- Job: hold a fixed ring gear and the output bearing on one axis, and close the front of a joint motor.
- Datum: axis and the housing's seating face, z = 0, forward positive; angles anticlockwise, seen from the rear.
- Housing: 74.4 mm register, 2.8 deep. On 69 mm: three 2 mm dowels from 0°, 2.3 proud; six M2.5 threads from 20°; six M3 threads from 40°, for the link's screws.
- Ring gear: 60 mm outside, z = 0.1 to 7.9, with three half-grooves for 2 × 4 dowels; 40 N m peak.
- Crossed roller bearing 40 × 51 × 5, z = 9.1 to 14.1. A flat retainer clamps it from behind with six M2 on 54.8 mm.
- Output flange: 47.3 mm, turning, front face at z = 15.5.
- Link: 63.6 mm bore, at least 2 thick, 5.5 mm screw heads.
- Output loads: 1,000 N across, 250 N along, 17.7 N m tilt.
- Quantity: 1,500 a year.

Any offset between gear and bearing becomes a tight spot in the mesh. One piece of 6061 therefore carries both seats, turned in one chucking together with the register. Anodising follows, with masking.

The seats are 60.02 and 51.02 mm, which leaves 0.02 mm for retaining compound. The bearing seat is 4.9 mm deep, so the 5 mm ring stands proud and the retainer really clamps it.

Each gear dowel takes 40 / (3 × 0.03) = 444 N in a half-round groove 4.2 mm deep. Radial slots on the housing's dowels leave centring to the 74.38 mm register.

A foot of 63.6 mm, 1.5 mm high, centres the link. Ahead of it the barrel drops to 63 mm, which leaves 0.25 mm beside the link's screw heads. The front bore is 48.1 mm: 0.4 mm round the output flange, a narrow gap that grease can fill. The M2.5 heads sit in recesses 1.5 mm deep in the 3.5 mm flange.

The part in CadQuery (millimetres):

```python
"""Front cap. Holds the ring gear and the output bearing on one axis.

Drawn rear side up from the front end of its nose: the housing's seating face is at z = 15.2, and the brief's 0° lies at -7.5°.
The heights named _Z count toward the rear from the output flange's front face, 0.3 ahead of the nose.
"""

from math import radians, tan
import cadquery as cq

LEAD_IN = 0.3  # on every seat, spigot and bore
EDGE = 0.2
REGISTER_PLAY = 0.02
BOND_PLAY = 0.02  # a steel ring slides into its aluminium seat with retaining compound, which holds it when warm too
PITCH = {2: 0.4, 2.5: 0.45, 3: 0.5, 4: 0.7}
CLEARANCE = {2: 2.2, 2.5: 2.7, 3: 3.4, 4: 4.3}
DRILL_POINT = 140
MAIN_BEARING = (40, 51, 5)  # crossed rollers: 2.7 kN or 62 N m at rest, against the payload's 17.7 N m of tilt
RING_SHARE = 0.26  # of a bearing's section, for each ring and for the shoulder that touches it
CLAMP = 0.1


def bore_shoulder(bearing):
    return round(bearing[1] - RING_SHARE * (bearing[1] - bearing[0]), 1)


RING_2 = 90
RING_2_D = 60
PLANET_2_W = 7
WASHER_T, END_PLAY = 0.2, 0.1
ROOM_2 = PLANET_2_W + 2 * WASHER_T + END_PLAY
KEY_SEAT = 2.06
KEY_ROOM = 0.1
KEYS, KEY_L, KEY_ANGLE = 3, 4, 11 * 180 / RING_2
KEY_GROOVE = KEY_L + 2 * KEY_ROOM
NOSE_Z = 0.3
MAIN_Z = 1.4
MAIN_TOP = MAIN_Z + MAIN_BEARING[2]  # the retainer stands on the bearing's outer ring, and its screws draw it down to CLAMP_Z
CLAMP_Z = MAIN_TOP - CLAMP
STAGE_2_Z = 8
JOINT_Z = STAGE_2_Z + ROOM_2  # where cap and housing meet
REGISTER_D = 74.4  # both ends of the housing
SPOKE_ANGLE = 67.5
RECESS_W = 5
RECESS_FLARE = 1
RECESS_BLEND = 2.5
LEAD_ANGLE = SPOKE_ANGLE + 225
FRONT_HOLES, FRONT_CIRCLE = 6, 69  # six cap screws, and six M3 for the link between them
FRONT_SCREW_ANGLE, FRONT_MOUNT_ANGLE = LEAD_ANGLE + 20, LEAD_ANGLE - 20
CASE_SLOT = (2.4, 2.04, 2.5)
FRONT_DOWEL_ANGLES = tuple(LEAD_ANGLE + a for a in (-60, 60, 180))
CAP_FLANGE, CAP_RECESS = 3.5, 1.5
BARREL_D, BARREL_Z, NOSE_D, NOSE_FOOT_Z = 63, 5, 59, 3.5  # the barrel clears the ISO 4762 heads of the link's M3 screws
BARREL_FOOT_D, BARREL_FOOT_H = 63.6, 1.5  # centres the link, and backs the ring gear's dowels
RETAINER_SCREWS = 6
RETAINER_CIRCLE = 54.8
RETAINER_THREAD = 4.3


def corners(profile):
    """The (radius, height) corners of a turned profile given as (diameter, height) or (diameter, height, chamfer)."""
    plain = [cq.Vector(p[0] / 2, p[1]) for p in profile]
    points = []
    for i, p in enumerate(profile):
        if len(p) == 2:
            points.append(plain[i])
        else:
            points += [plain[i] + (plain[k % len(plain)] - plain[i]).normalized() * p[2] for k in (i - 1, i + 1)]
    return [(p.x, p.y) for p in points]


def turned(profile, base=0):
    points = [(r, z - base) for r, z in corners(profile)]
    return cq.Workplane("XZ").polyline(points).close().revolve(360, (0, 0, 0), (0, 1, 0))


def tap_drill(size):
    return round(size - PITCH[size], 2)


def drill_depth(size, thread):
    return thread + 1.5 * PITCH[size] + 0.1


def point_length(d):
    return d / 2 / tan(radians(DRILL_POINT / 2))


def blind_hole(d, depth, core, core_depth):
    """A tapped or reamed hole, from its mouth at the origin down to the point of the drill that went before."""
    return turned([(0, 0), (d, 0), (d, -depth), (core, -depth), (core, -core_depth), (0, -core_depth - point_length(core))])


def tapped_hole(size, thread):
    return blind_hole(size, thread, tap_drill(size), drill_depth(size, thread))


def screw_recess(circle, rim, flare, depth):
    """A recess for a button head on +X, open to the rim, where it flares."""
    x, neck, w = circle / 2, rim / 2 - flare, RECESS_W / 2
    return (
        cq.Workplane("XY")
        .moveTo(x, w)
        .threePointArc((x - w, 0), (x, -w))
        .lineTo(neck, -w)
        .lineTo(neck + RECESS_W, -3 * w)
        .lineTo(neck + RECESS_W, 3 * w)
        .lineTo(neck, w)
        .close()
        .extrude(depth)
        .edges("|Z")
        .edges(">>X[-2]")
        .fillet(RECESS_BLEND)
    )


CAP_FACE_Z = JOINT_Z - CAP_FLANGE
CAP = [
    (NOSE_D, NOSE_Z, 0.5), (NOSE_D, NOSE_FOOT_Z), (BARREL_D - 3, NOSE_FOOT_Z), (BARREL_D, BARREL_Z),
    (BARREL_D, CAP_FACE_Z - BARREL_FOOT_H), (BARREL_FOOT_D, CAP_FACE_Z - BARREL_FOOT_H + LEAD_IN), (BARREL_FOOT_D, CAP_FACE_Z),
    (REGISTER_D - REGISTER_PLAY, CAP_FACE_Z, EDGE), (REGISTER_D - REGISTER_PLAY, JOINT_Z, LEAD_IN),
    (RING_2_D + BOND_PLAY, JOINT_Z, LEAD_IN), (RING_2_D + BOND_PLAY, CLAMP_Z), (MAIN_BEARING[1] + BOND_PLAY, CLAMP_Z, LEAD_IN),
    (MAIN_BEARING[1] + BOND_PLAY, MAIN_Z), (bore_shoulder(MAIN_BEARING), MAIN_Z), (bore_shoulder(MAIN_BEARING), NOSE_Z, EDGE)]

recesses = (
    cq.Workplane("XY", origin=(0, 0, CAP_FACE_Z - NOSE_Z))
    .polarArray(0, FRONT_SCREW_ANGLE, 360, FRONT_HOLES)
    .eachpoint(screw_recess(FRONT_CIRCLE, REGISTER_D, RECESS_FLARE, CAP_RECESS).val(), True)
)
screw_holes = (
    cq.Workplane("XY")
    .polarArray(FRONT_CIRCLE / 2, FRONT_SCREW_ANGLE, 360, FRONT_HOLES)
    .circle(CLEARANCE[2.5] / 2)
    .extrude(JOINT_Z)
)
mount_holes = (
    cq.Workplane("XY")
    .polarArray(FRONT_CIRCLE / 2, FRONT_MOUNT_ANGLE, 360, FRONT_HOLES)
    .circle(CLEARANCE[3] / 2)
    .extrude(JOINT_Z)
)
key_grooves = (
    cq.Workplane("XY", origin=(0, 0, JOINT_Z - NOSE_Z))
    .polarArray(RING_2_D / 2, KEY_ANGLE, 360, KEYS)
    .circle(KEY_SEAT / 2)
    .extrude(-KEY_GROOVE)
)
dowel_slots = (
    cq.Workplane("XY", origin=(0, 0, JOINT_Z - NOSE_Z))
    .polarArray(FRONT_CIRCLE / 2, FRONT_DOWEL_ANGLES[0], 360, len(FRONT_DOWEL_ANGLES))
    .slot2D(CASE_SLOT[0], CASE_SLOT[1])
    .extrude(-CASE_SLOT[2])
)
retainer_holes = (
    cq.Workplane("XY", origin=(0, 0, CLAMP_Z - NOSE_Z))
    .polarArray(RETAINER_CIRCLE / 2, 0, 360, RETAINER_SCREWS)
    .eachpoint(tapped_hole(2, RETAINER_THREAD).val(), True)
)

result = (
    turned(CAP, NOSE_Z)
    .cut(recesses)
    .cut(screw_holes)
    .cut(mount_holes)
    .cut(key_grooves)
    .cut(dowel_slots)
    .cut(retainer_holes)
)
```
